Behind each rubber suction pad of a portable lifter sits a stiff backing that joins it to a steel channel. The pad is 229 mm across at the back and is moulded onto this part, so the mould must be able to centre and clock it. From the centre, the channel's 3 mm floor has 6.6 mm screw holes at (-55, ±52) and (25, ±79) mm, reached only from above. A 1/8 NPT hose fitting comes through at (0, 77) mm and reaches 6 mm below the floor. The pull is 785 N, or 1570 N after a fault. Two people carry the lifter, so mass counts. Four to a lifter makes 2400 a year.

Since the screws can only be turned from above, the threads must be in the disc. A 10 mm plate gives an M6 screw up to 10 mm of thread, enough in aluminium for the most that one carries after a fault: about 540 N in each screw of the wide pair, which is nearer the middle and takes 55/80 of the pull. The plate also takes the fitting's 6 mm with room to spare.

In 6061-T6 the disc weighs 0.94 kg; in steel it would weigh 2.7 kg, or 7 kg more over four pads.

The diameter is 210 mm. That supports nearly the whole back of the pad, and leaves 9.5 mm of rubber round the edge to bond to and to protect it.

Two reamed 6 mm holes, 87 mm to each side, take the mould's dowels. They centre the disc and set its angle, so port and threads land where the mould seals them. Alone, the dowels would also take the disc turned half round or upside down, so the mould's plugs must enter the port and the threads: a disc laid in wrongly then can't seat. The blank is laser-cut, then reamed, tapped and primed for the rubber.

The part in FreeCAD (millimetres):

```python
"""Pad disc."""

import FreeCAD as App
import Part
from FreeCAD import Vector


def both(half):
    return -half, half


Z = Vector(0, 0, 1)
NPT8 = (10.05, 0.94)
DISC_D, DISC_T = 210, 10
PAD_BOLTS = [(x, y) for x, half in ((-55, 52), (25, 79)) for y in both(half)]  # M6 threads, under the screw holes of the channel's floor
PAD_DOWELS, PAD_DOWEL_D = [(x, 0) for x in both(87)], 6  # the mould holds the disc by these holes
PAD_PORT_R = 77


def bore(places, d):
    """A round hole through the disc at each place."""
    return [Part.makeCylinder(d / 2, DISC_T, Vector(x, y, 0), Z) for x, y in places]


disc = Part.makeCylinder(DISC_D / 2, DISC_T)
holes = bore(PAD_BOLTS, 6) + bore(PAD_DOWELS, PAD_DOWEL_D) + bore([(0, PAD_PORT_R)], NPT8[0])

result = disc.cut(holes)
Part.show(result)
```
